The front wall of a robot's wire feeder, please. Coordinates (left, up) are from the wire's axis, in mm.

- Floor: top face at -92. Two M4 screws come up through it at -66 and -2 left, 13 behind the wall's outer face.
- Covers: inner faces at +28.5 and -117.5 left and +73.5 up. All corners but the upper right are cut at 45° by about 16. The left cover is a hinged lid, and shuts against the wall's edge.
- Cover screw: M4, from above, at -88 left, 12 behind the outer face.
- Torch plug: neck 17 across, on the wire's axis; it mustn't touch the wall.
- Sensor socket: M8 at (-52, 50).
- Cable gland: mouth 25 × 44, centred on (-88.3, -45.6), long side rising 40° to the left; M4 screws from the front at (-98.8, -26.9) and (-71.8, -59.1).

The screws' nuts can't be held from inside. Light cable pull, spatter outside. 1,500 a year.

A wall with two fixing edges is a natural folded part: 2 mm DC01 steel, laser cut, bent and powder coated. All openings are cut with the blank, so they need no further set-up.

At the foot a flange about 20 mm deep turns inwards and lies on the floor. At the top a tab 40 mm wide turns inwards under the cover. The wall's upper edge is 6.5 mm lower beside the tab, where the bend needs room. Elsewhere the outline keeps at least 0.5 mm within the covers, with the three corners cut off. Only the left edge has no gap, as the lid shuts against it.

As no one can hold their nuts inside, all five screws go into M4 press nuts, set in 5.4 mm holes: two in the flange, one in the tab and two beside the gland.

The torch plug's hole is 20.5 mm, which leaves 1.75 mm round its neck. The sensor's hole is 8.3 mm. The gland's opening is 26 × 44 mm with rounded corners.

The part in build123d (millimetres):

```python
"""Feeder front.

X points forward, Y left and Z up. The wire's axis lies at Y -12 and Z 208, and the wall's outer face at X -16.
"""

import math
from typing import NamedTuple
from build123d import *

FORE, LEFT, UP = Vector(1, 0, 0), Vector(0, 1, 0), Vector(0, 0, 1)
AFT = -FORE
DOWN = -UP
WAYS = {"x": FORE, "y": LEFT, "z": UP}
CLINCH_D = 5.4  # hole of an M4 press nut
FEEDER_REAR, FEEDER_FRONT, FEEDER_LOW, FEEDER_TOP, FEEDER_LEFT, FEEDER_RIGHT = -222, -16, 114, 283, 18, -131
WIRE_Y = -12
WIRE_Z = 208
CASE_T = 2
SKIN_T = 1.5


def plane(at, way):
    """The plane through a point that looks along way."""
    across = LEFT if abs(way.X) > 0.99 else (FORE - way * way.X).normalized()
    return Plane(at, x_dir=across, z_dir=way)


def put(at, way, turn=0):
    """The place of a piece whose Z points along way."""
    return plane(at, way).location * Rot(0, 0, turn)


def outline(*corners):
    """A face through corners (x, y) or (x, y, fillet radius)."""
    points, arcs = [Vector(*c[:2]) for c in corners], []
    for k, (corner, p) in enumerate(zip(corners, points)):
        if len(corner) < 3 or not corner[2]:
            arcs.append((p, None, p))
            continue
        a, b = (points[k - 1] - p).normalized(), (points[(k + 1) % len(points)] - p).normalized()
        half = math.acos(a.dot(b)) / 2
        leg = corner[2] / math.tan(half)
        arcs.append((p + a * leg, p + (a + b).normalized() * corner[2] * (1 / math.sin(half) - 1), p + b * leg))
    return closed(arcs)


def closed(arcs):
    """A face from arcs (start, middle, end), with lines between them."""
    edges = []
    for (start, middle, end), following in zip(arcs, arcs[1:] + arcs[:1]):
        if middle is not None:
            edges.append(Edge.make_three_point_arc(start, middle, end))
        if (following[0] - end).length > 1e-6:
            edges.append(Edge.make_line(end, following[0]))
    return Face(Wire(edges))


def oblong(x0, x1, y0, y1, r=0):
    return outline((x0, y0, r), (x1, y0, r), (x1, y1, r), (x0, y1, r))


def strip(t, r, *line):
    """The section of a bent sheet about its middle line; a point may bring its own inside radius."""
    points, sides = [Vector(*p[:2]) for p in line], ([], [])
    for k, p in enumerate(points):
        a = (p - points[k - 1] if k else points[1] - p).normalized()
        b = (points[k + 1] - p).normalized() if k + 1 < len(points) else a
        mitre, turn = UP.cross(a + b) * (t / 2 / (1 + a.dot(b))), a.cross(b).Z
        inside = line[k][2] if len(line[k]) > 2 else r
        for side, sign in zip(sides, (1, -1)):
            q = p + mitre * sign
            side.append((q.X, q.Y, 0 if abs(turn) < 1e-9 else inside if turn * sign > 0 else inside + t))
    return outline(*sides[1], *sides[0][::-1])


def across(axis, at):
    """Sketch planes: across x it is (Y, Z), across y (X, Z), across z (X, Y)."""
    return {"x": Plane.YZ.offset(at), "y": Plane.XZ.offset(-at), "z": Plane.XY.offset(at)}[axis]


def prism(sketch, axis, start, end):
    return extrude(across(axis, start) * sketch, end - start, dir=WAYS[axis], mode=Mode.PRIVATE).solid()


def rimmed(body, axis, edge):
    rims = body.edges().group_by(Axis((0, 0, 0), WAYS[axis]))
    return body.fillet(edge, rims[0] + rims[-1]) if edge else body


def pad(sketch, axis, start, end, mode=Mode.ADD, edge=0):
    """Extrudes a sketch along an axis; edge rounds the rims of both ends."""
    add(rimmed(prism(sketch, axis, start, end), axis, edge), mode=mode)


class Cut(NamedTuple):
    """A machined feature: its mouths are the spots, and way points out of the metal."""
    kind: str
    way: Vector
    spots: list
    d: float
    depth: float
    size: tuple = ()
    pitch: float = 0
    lead: float = 0


def pocket(way, spots, d, depth):
    return Cut("pocket", way, spots, d, depth)


def pilot_hole(feature):
    """Diameter and full depth of the drill that goes first."""
    if feature.kind == "tap":
        return round(feature.d - feature.pitch, 2), feature.depth + 2 * feature.pitch
    return (feature.d - 0.2, feature.depth + 1) if feature.kind == "ream" else (feature.d, feature.depth)


def machine(features):
    """Takes a list of machined features out of the part in hand."""
    tools = []
    for f in features:
        r = f.d / 2
        if f.kind == "flat":
            tool = Solid.extrude(oblong(-f.size[0] / 2, f.size[0] / 2, -f.size[1] / 2, f.size[1] / 2, r), DOWN * f.depth)
        elif f.kind == "spigot":
            tool = Solid.revolve(Plane.XZ * oblong(r, f.size[0] / 2, -f.depth, 0), 360, Axis.Z)
        else:
            profile = [(0, 0), *([(r + f.lead, 0), (r, -f.lead)] if f.lead else [(r, 0)]), (r, -f.depth)]
            d, depth = pilot_hole(f)
            if f.kind in ("tap", "ream"):
                profile += [(d / 2, -f.depth), (d / 2, -depth)]
            point = d / 2 * math.tan(math.radians(20)) if f.kind in ("drill", "tap", "ream") else 0
            tool = Solid.revolve(Plane.XZ * outline(*profile, (0, -depth - point)), 360, Axis.Z)
        tools += [put(p, f.way) * tool for p in f.spots]
    add(tools, mode=Mode.SUBTRACT)


def pierce(way, spots, d, depth):
    """Plain holes from one face."""
    machine([pocket(way, spots, d, depth)])


def at_height(z, points):
    return [Vector(x, y, z) for x, y in points]


def on_end(x, points):
    return [Vector(x, y, z) for y, z in points]


HOOD_SCREWS = at_height(FEEDER_TOP - SKIN_T, [(x, -100) for x in (FEEDER_REAR + 12, FEEDER_FRONT - 12)])
FRONT_SCREWS = at_height(FEEDER_LOW, [(FEEDER_FRONT - 13, y) for y in (-78, -14)])
FEEDER_OUTLET, BUNDLE_INLET, SENSOR_SOCKET = on_end(FEEDER_FRONT, [(WIRE_Y, WIRE_Z), (-108, 156), (-64, 258)])
INLET_AT = put(BUNDLE_INLET, FORE, -50)
INLET_HOLES = at_height(0, [(-21, 14), (21, 14)])
INLET_SCREWS = [(INLET_AT * Pos(p)).position for p in INLET_HOLES]


def end_wall(x, inward):
    """An end of the feeder, with the tab that the hood is screwed to."""
    top, left, right = FEEDER_TOP - SKIN_T, FEEDER_LEFT - SKIN_T, FEEDER_RIGHT + 2
    pad(outline((-113, 122), (0, 122), (left, 138), (left, 265), (0, top - 0.5), (-76, top - 0.5), (-76, top - 7), (-122, top - 7), (right, top - 10), (right, 138)),
        "x", x - CASE_T / 2, x + CASE_T / 2)
    pad(strip(CASE_T, 2, (x, top - 10), (x, top - CASE_T / 2), (x + 18 * inward, top - CASE_T / 2)), "y", -120, -80)
    pierce(UP, HOOD_SCREWS, CLINCH_D, CASE_T)


front, low = FEEDER_FRONT - CASE_T / 2, FEEDER_LOW + 1.5 * CASE_T
with BuildPart() as part:
    pad(strip(CASE_T, 2, (front - 20, low), (front, low), (front, 124)), "y", -113, -2)
    end_wall(front, -1)
    pierce(FORE, [FEEDER_OUTLET], 20.5, CASE_T)
    pierce(FORE, [SENSOR_SOCKET], 8.3, CASE_T)
    pierce(FORE, INLET_SCREWS, CLINCH_D, CASE_T)
    extrude(INLET_AT * oblong(-13, 13, -12, 32, 8), CASE_T, dir=AFT, mode=Mode.SUBTRACT)
    pierce(DOWN, FRONT_SCREWS, CLINCH_D, 2 * CASE_T)

result = part.part
```
